At its rear end a plasma cleaner's vacuum chamber is closed by a removable plate. This part is the ring on the chamber that the plate bolts to. Distances run forward from the joint face.

- Rear plate: 196 mm across, flat, with six clearance holes for M6 on a 180 mm circle. Its screws reach 11.5 mm past the joint face.
- Seal: an FKM ring, 158.3 mm inside with a 3.53 mm cord, between the two. The plate must come to rest on metal.
- Chamber shell: 150 mm bore, 156.08 mm outside, ending 8 mm from the joint face.
- A cradle under the shell begins 19 mm from the joint face.

With the chamber pumped down to 30 Pa, air presses the plate on with about 2.1 kN. Oxygen plasma reaches the bore. We build 200 machines a year.

The ring gives the thin shell a flat, stiff face with threads in it. It is 316L, because it is welded to the shell and its bore meets oxygen plasma. A blank cut from plate is turned on both sides to 196 mm outside and 150 mm bore.

The seal groove is 2.7 mm deep, so the cord is squeezed (3.53 − 2.7) / 3.53 = 24% when the plate lands on metal. Its inner wall measures 158.3 mm, the ring's own inside diameter. Vacuum pulls the ring inward, and there it already has support.

Six M6 threads lie outside the groove. They can run right through without opening a leak, and no air is trapped under the screws. The 12 mm thickness takes the full 11.5 mm of screw.

A socket in the other side, 4 mm deep and 0.2 mm clear round the shell, centres it for welding from inside. Between socket and groove 5.4 mm of metal remain.

CAD program (FreeCAD, mm):

```python
"""Rear flange. The seal face is z = 0."""

import math

import FreeCAD as App
import Part
from FreeCAD import Vector

PLATE = 3.04
BORE = 150
SHELL_R = BORE / 2 + PLATE
END_D = 196
END_FLANGE_T, END_SOCKET, END_RING = 12, 4, (158.3, 3.53)  # thickness, depth of the shell's socket, seal ring AS568-259
END_CIRCLE = 180
END_SCREWS = [
    (END_CIRCLE / 2 * math.cos(math.radians(a)), END_CIRCLE / 2 * math.sin(math.radians(a)))
    for a in range(0, 360, 60)
]
WELD_PLAY = 0.2  # round what is set into a hole and welded
SOCKET_D = 2 * (SHELL_R + WELD_PLAY)
GROOVE = {1.5: (2, 1.15), 2: (2.7, 1.5), 2.5: (3.3, 1.9), 3.53: (4.7, 2.7)}  # face grooves by cord: width, depth


def round_bar(d, z0, z1, at=(0, 0)):
    return Part.makeCylinder(d / 2, z1 - z0, Vector(at[0], at[1], z0))


def ring_groove(ring, z):
    """A face groove for vacuum: the O-ring lies against its inner wall."""
    d, (wide, deep) = ring[0], GROOVE[ring[1]]
    return round_bar(d + 2 * wide, z - deep, z).cut(round_bar(d, z - deep, z))


flange = round_bar(END_D, -END_FLANGE_T, 0)
flange = flange.cut(round_bar(BORE, -END_FLANGE_T, 0))
flange = flange.cut(round_bar(SOCKET_D, -END_FLANGE_T, END_SOCKET - END_FLANGE_T))
flange = flange.cut(ring_groove(END_RING, 0))
for at in END_SCREWS:
    flange = flange.cut(round_bar(6, -END_FLANGE_T, 0, at))

result = flange
Part.show(result)
```
